A robot's lifting arm has a holding brake, and a push button frees it by hand. The button goes in the cap that closes the top of the rear cover's left side. A hand that grabs the carrying handle or rests on the top must not press it.

Sizes run left, behind and up from the middle of the wheel axle. The cover is 2.5 mm sheet. Its outer line passes 222 left, 31 behind; a corner at 217, 113 (18 mm radius); and a crease at 87.9, 130 (60 mm radius). Along the side its upper edge is at 582 plus a third of the distance behind; it then runs level at 614.7 round the corner, rises to 623.7 at the crease and stays level to 83 left, where the sheet is cut out for the handle. The handle's flank is at 82 left and its grip ends at 70; its top is at 585 plus a third of the distance behind. A barrel of 120 mm diameter crosses at 577 up.

The button needs a 12 mm hole, stands 1.5 mm above its panel and is 20 mm deep, with a nut 14 mm across flats. Ten a year.

The cap closes a sloping, rounded opening and guards a button. PA12 sintered from powder gives both in one piece without tooling; it is then filled, sanded and painted.

The roof is 3 mm thick, level with the handle's top, and a lip inside the sheet reaches 18 mm below the surface for bonding. The edge beside the handle stands 1 mm off its flank and has no lip. A 60.5 mm radius clears the barrel.

The button sits in an upright well at 140 left and 78 behind, 70 mm from the end of the grip. The well is 22 mm wide: a fingertip enters, a palm does not. Its floor is 11 mm below the sloping top at the centre, so the button's face is 9.5 mm down there and still about 6 mm down at the shallow front edge.

Wall and floor are 2.5 mm thick. The 12.2 mm hole takes the button, whose nut is tightened from below.

The part in FreeCAD (millimetres):

```python
"""Left rear cap. Its well guards the brake's release button: only a fingertip that is put into it gets there."""

import math
import FreeCAD as App
import Part
from FreeCAD import Vector

PIVOT = 577
SKIN = 2.5
HALF_DEPTH = 130
CORNER_X, CORNER_Y, CORNER_R = 217, 113, 18
FACET = 7.5  # degrees by which the outer thirds of front and rear turn back
CREASE_R = 60
SIDE_X, SIDE_Y = 222, 31  # the covers' edges at the side
TOP_Z, TOP_SLOPE = 585, 1 / 3  # the top is a shallow V that falls toward the barrel
CAP_T, CAP_LIP, CAP_R = 3, 18, 2.5  # a printed cap tops each bent cover, with a joint at the edge
BARREL_R = 60
BARREL_GAP = 0.5
HANDLE_HALF = 82
BUTTON_HOLE = 12.2
RELEASE_AT, RELEASE_WELL_D, RELEASE_WELL_DEPTH = (140, 78), 22, 11  # the brake's release button is sunk in the top behind the barrel, away from the grip
RING_OUT = 232
UP = Vector(0, 0, 1)


def turn_at(a, b, c):
    """The unit ways into and out of corner b, and the angle turned there."""
    a, b, c = [Vector(p[0], p[1], 0) for p in (a, b, c)]
    into, out = (b - a).normalize(), (c - b).normalize()
    return into, out, into.getAngle(out)


def run_at(a, b, c):
    """The start, middle and end of the arc at corner b, or just the corner if it is sharp."""
    at, r = Vector(b[0], b[1], 0), b[2] if len(b) > 2 else 0
    if not r:
        return (at,)
    into, out, angle = turn_at(a, b, c)
    leg = r * math.tan(angle / 2)
    return (at - into * leg, at + (out - into).normalize() * (r * (1 / math.cos(angle / 2) - 1)), at + out * leg)


def outline(corners):
    """A flat face within corners (x, y) or (x, y, radius)."""
    runs = [run_at(corners[k - 1], corners[k], corners[(k + 1) % len(corners)]) for k in range(len(corners))]
    edges = []
    for before, run in zip([runs[-1]] + runs, runs):
        edges.append(Part.LineSegment(before[-1], run[0]).toShape())
        if len(run) == 3:
            edges.append(Part.Arc(*run).toShape())
    return Part.Face(Part.Wire(edges))


def prism(corners, start, end):
    """An outline extruded from start to end along z."""
    face = outline(corners)
    face.translate(UP * start)
    return face.extrude(UP * (end - start))


def rod(d, start, end, at):
    return Part.makeCylinder(d / 2, end - start, Vector(at[0], at[1], start))


def facet_y(x, inset=0):
    return CORNER_Y + (CORNER_X - x) * math.tan(math.radians(FACET)) - inset / math.cos(math.radians(FACET))


def side_x(y, inset=0):
    lean = math.atan2(SIDE_X - CORNER_X, CORNER_Y - SIDE_Y)
    return SIDE_X - (y - SIDE_Y) * math.tan(lean) - inset / math.cos(lean)


def corner(inset=0):
    """Where side and facet meet, that far inside the skin, with its radius."""
    y = CORNER_Y
    for _ in range(8):
        y = facet_y(side_x(y, inset), inset)
    return (side_x(y, inset), y, CORNER_R - inset)


def crease(inset=0):
    return (CORNER_X - (HALF_DEPTH - inset - facet_y(CORNER_X, inset)) / math.tan(math.radians(FACET)), HALF_DEPTH - inset, CREASE_R - inset)


def quarter(inset=0, start=0):
    """The rear left quarter of the plan, from y = start on the side to the middle of the rear."""
    return [(side_x(start, inset), start), corner(inset), crease(inset), (0, HALF_DEPTH - inset)]


def top_z(y, below=0):
    return TOP_Z + abs(y) * TOP_SLOPE - below


def barrel(gap=BARREL_GAP):
    """The room of the black barrel across the top."""
    return Part.makeCylinder(BARREL_R + gap, 2 * RING_OUT, Vector(-RING_OUT, 0, PIVOT), Vector(1, 0, 0))


def slab(below, above):
    """A layer that follows the slope of the top."""
    points = [Vector(0, y, top_z(y, dz)) for y, dz in ((10, below), (150, below), (150, above), (10, above))]
    return Part.Face(Part.makePolygon(points + points[:1])).extrude(Vector(RING_OUT, 0, 0))


def upright(a, b, top_a, top_b):
    """An upright face over the line from a to b."""
    low = PIVOT - 20
    points = [a + UP * low, b + UP * low, b + UP * top_b, a + UP * top_a]
    return Part.Face(Part.makePolygon(points + points[:1]))


def rear_cover_room():
    """The room of the bent rear cover under the cap, open to the outside."""
    path = [(SIDE_X, SIDE_Y), corner(), crease(), (HANDLE_HALF, HALF_DEPTH)]
    at_corner = top_z(run_at(*path[:3])[0].y, CAP_T)
    at_middle = top_z(HALF_DEPTH - 2 * SKIN, CAP_T)
    parts = []
    start, z = Vector(SIDE_X, SIDE_Y, 0), top_z(SIDE_Y, CAP_T)
    for k, top in ((1, at_corner), (2, at_middle)):
        into, out, angle = turn_at(*path[k - 1:k + 2])
        first, _, last = run_at(*path[k - 1:k + 2])
        skin = into.cross(UP) * SKIN
        parts.append(upright(start - skin, first - skin, z, top).extrude(skin * 2))
        centre = first - into.cross(UP) * path[k][2]
        parts.append(upright(first - skin, first + skin, top, top).revolve(centre, UP, math.degrees(angle)))
        start, z = last, top
    skin = Vector(0, SKIN, 0)
    end = Vector(HANDLE_HALF, HALF_DEPTH, 0)
    parts.append(upright(start - skin, end - skin, z, z).extrude(skin * 2))
    return parts[0].fuse(parts[1:]).removeSplitter()


def rear_cap():
    """The sloping top of the rear cover, with a lip that is bonded inside it."""
    plan = [(SIDE_X, SIDE_Y), corner(), crease(), (HANDLE_HALF + 1, HALF_DEPTH), (HANDLE_HALF + 1, SIDE_Y)]
    cap = prism(plan, PIVOT - 20, PIVOT + 70).common(slab(CAP_LIP, 0))
    top = max(cap.Faces, key=lambda f: f.CenterOfMass.z - TOP_SLOPE * f.CenterOfMass.y)
    rim = [e for e in top.Edges if e.CenterOfMass.y > SIDE_Y + 1 and e.CenterOfMass.x > HANDLE_HALF + 1.1]
    cap = cap.makeFillet(CAP_R, rim)
    room = prism(quarter(2 * SKIN) + [(0, 0)], PIVOT - 20, PIVOT + 70).common(slab(CAP_LIP + 5, CAP_T))
    return cap.cut(room).cut(barrel()).cut(rear_cover_room()).removeSplitter()


RELEASE_FLOOR = top_z(RELEASE_AT[1], RELEASE_WELL_DEPTH)

plain, back, above = rear_cap(), RELEASE_FLOOR - SKIN, top_z(HALF_DEPTH)
cap = rod(RELEASE_WELL_D + 2 * SKIN, back, above, RELEASE_AT).common(slab(40, 1))
cap = cap.fuse(plain).removeSplitter()
cap = cap.cut(rod(RELEASE_WELL_D, RELEASE_FLOOR, above, RELEASE_AT))
cap = cap.cut(rod(BUTTON_HOLE, back, above, RELEASE_AT))

result = cap.removeSplitter()
Part.show(result)
```
